- The front wall of a machine enclosure stands on this part, which joins it to the machine's base.
- Datum: the middle of the enclosure's front edge, which is 2,400 mm long.
- Enclosure screws: M8 from above, 22 mm behind that edge, at -1,160, -515, 0, 515 and 1,025 mm.
- Base: an 80 mm square steel tube, 2,140 mm long with corners rounded by 10 mm, runs parallel to the edge and is centred on it. Its front face is 50 mm behind the edge and its flat underside 145 mm above the floor. The part goes under it.
- At both ends, foot plates under the base begin 70 mm behind the edge.
- Load: 1,000 N of wall; at worst two screws carry it all.
- Indoors. 30 a year.

A flat S235 strip, laser cut and then drilled and tapped, does this without folds. It is 2,400 mm long, to match the enclosure's edge, and 70 mm wide: 50 mm reaches out from the tube and 20 mm laps under it for the weld; the tube's rounded corner leaves 10 mm of that lap in contact. That width ends exactly where the foot plates begin.

Thickness follows from the thread. At 8 mm, an M8 screw finds a full diameter of engagement in a tapped through-hole, so no nuts have to be held from below.

Bending is mild. With 500 N on one screw, 38 mm out from where the tube's underside turns flat, the moment is 19,000 N mm. If 76 mm of strip resists it, the stress is 19,000 / (76 x 8² / 6) = 23 MPa. The screw at -1,160 mm is the worst, for it stands 90 mm beyond the tube's end. There the moment is 45,000 N mm on the strip's full width, and the stress 45,000 / (70 x 8² / 6) = 60 MPa, about a quarter of S235's yield strength.

CAD program (build123d, mm):

```python
"""Front strip."""

from build123d import *

X, Y, Z = Vector(1, 0, 0), Vector(0, 1, 0), Vector(0, 0, 1)
CUT = Mode.SUBTRACT
PITCH = {3: 0.5, 4: 0.7, 5: 0.8, 6: 1, 8: 1.25, 10: 1.5, 12: 1.75, 20: 2.5}
CORE = {3: 2.5, 4: 3.3, 5: 4.2, 6: 5, 8: 6.8, 10: 8.5, 12: 10.2, 20: 17.5}


def both(half, middle=0):
    return (middle - half, middle + half)


def grid(xs, ys, zs):
    xs, ys, zs = (v if isinstance(v, (tuple, list)) else [v] for v in (xs, ys, zs))
    return [Vector(x, y, z) for x in xs for y in ys for z in zs]


def facing(at, way, across=None):
    """A place at a point, with its z along way."""
    return Location(Plane(origin=at, z_dir=way, x_dir=across or (Y if abs(way.X) > 0.5 else X)))


BASE_L = 2300
STRIP_W, STRIP_T, STRIP_OUT, STRIP_HOLE = 70, 8, 50, 22
STRIP_HOLES = (-1160, -515, 0, 515, 1025)


def block(xs, ys, zs, mode=Mode.ADD):
    with Locations((sum(xs) / 2, sum(ys) / 2, sum(zs) / 2)):
        Box(abs(xs[1] - xs[0]), abs(ys[1] - ys[0]), abs(zs[1] - zs[0]), mode=mode)


def rods(points, way, d, length, mode=Mode.ADD):
    with Locations(*[facing(Vector(p) + way * length / 2, way) for p in points]):
        Cylinder(d / 2, length, mode=mode)


def drilled(points, way, d, depth):
    rods(points, way, d, depth, CUT)


def tapped(points, way, m, depth, blind=True):
    """A thread at its major diameter; a blind one is drilled two pitches deeper."""
    drilled(points, way, m, depth)
    if blind:
        drilled(points, way, CORE[m], depth + 2 * PITCH[m])


def edge_strip(length, holes):
    """A flat that carries the enclosure; its outer edge lies along x."""
    block(both(length / 2), (0, STRIP_W), (-STRIP_T, 0))
    tapped(grid(holes, STRIP_HOLE, 0), -Z, 8, STRIP_T, blind=False)


with BuildPart() as p:
    edge_strip(BASE_L + 2 * STRIP_OUT, STRIP_HOLES)

result = p.part
```
